The boom that carries our tile-laying arm is an open-topped steel channel, and its front end needs closing.

Measured from the boom's centreline and underside, the two side plates are 4 mm thick, with outer faces at ±118 mm, and stand 181 mm high. A 10 mm floor lies between them at the bottom. All three end flush at the front. A thin removable lid comes down over the front from above. It overlaps the top 14 mm and leaves 4.3 mm ahead of the side plates' ends.

When the arm swings out sideways with its full load, it twists the boom by about 500 N·m, and the end has to keep the section square. It also keeps dust and hands away from the drive inside. Make 100 a year.

Keeping a channel's end square calls for a plate that is stiff in its own plane, so the nose is one flat piece welded across both sides and the floor. It is laser-cut from 4 mm S235 like the sides, tumbled to break its edges, and powder coated with the boom.

It is 232 mm wide, 4 mm less than the boom. That leaves a 2 mm step at each side plate, where a fillet weld can sit without standing out past the boom's sides. Its height is the sides' full 181 mm. At 4 mm thick it leaves 0.3 mm to the lid's front flange.

The channel has no top to share the load, so at worst the nose passes the whole twist to the sides as a couple on its upright edges, 500,000/232 = 2,155 N each. That is 2,155/(181 x 4) = 3.0 MPa in shear, so stiffness and welding set the thickness, not strength. Nothing fastens to the nose, so it has no holes: even a 4.5 mm screw hole, left open, would let dust through to the drive.

CAD program (build123d, mm):

```python
"""Boom nose, drawn in the robot's coordinates: the boom's centreline is y = -230, its underside z = 1565, and the side plates end at x = -905, with the front toward -x."""

from build123d import *

MAST_Y = -230
BOOM_X, BOOM_HALF, BOOM_Z, BOOM_SHEET = (-905, -162), 118, (1565, 1746), 4
ADD = Mode.ADD


def about(middle, half):
    return middle - half, middle + half


def middle(span):
    return (span[0] + span[1]) / 2


def block(xs, ys, zs, mode=ADD):
    with Locations((middle(xs), middle(ys), middle(zs))):
        Box(abs(xs[1] - xs[0]), abs(ys[1] - ys[0]), abs(zs[1] - zs[0]), mode=mode)


with BuildPart() as nose:
    block((BOOM_X[0] - BOOM_SHEET, BOOM_X[0]), about(MAST_Y, BOOM_HALF - 2), BOOM_Z)

result = nose.part
```
